Near each corner of a welding table, something has to hold the 4 mm sheet top 60 mm above the flat upper face of a steel frame tube, 40 mm wide, and let the top be screwed down from above with a countersunk M5 x 12. A person sitting on the corner can press on this support with about 1.7 kN. The nearest clamping hole in the sheet is 28 mm across, with its centre 33 mm away, and clamps put through it need free space around them. The support's axis lies 15 mm from the tube's nearer edge. 4,000 a year.

A short column in compression needs little steel, so I saw it from 16 mm round bar in S235 and weld it upright on the tube. The length is the 60 mm gap.

At the threaded end about 181 mm² is left, so 1.7 kN gives 9 MPa. The diameter is settled by its surroundings. It leaves 11 mm to the edge of the clamping hole, and 7 mm to the tube's nearer edge for the weld. It also leaves 5.5 mm of wall round the M5 thread.

The thread is 12 mm deep. The screw passes through 4 mm of sheet and reaches 8 mm into it. It's tapped after welding, so that it isn't distorted by the heat and sits where the top's hole needs it.

The part in CadQuery (millimetres):

```python
"""Post."""

import cadquery as cq

TOP_T = 4
SKIRT = 64
POST_D, POST_H = 16, SKIRT - TOP_T

COARSE = {4: 0.7, 5: 0.8, 6: 1, 8: 1.25, 12: 1.75}


def tapped(body, m, depth):
    """A blind thread down from the top face, drilled three pitches deeper."""
    return (
        body.faces(">Z").workplane().hole(m, depth)
        .faces(">Z").workplane().hole(round(m - COARSE[m], 1), depth + 3 * COARSE[m])
    )


post = cq.Workplane("XY").circle(POST_D / 2).extrude(POST_H)

result = tapped(post, 5, 12)
```
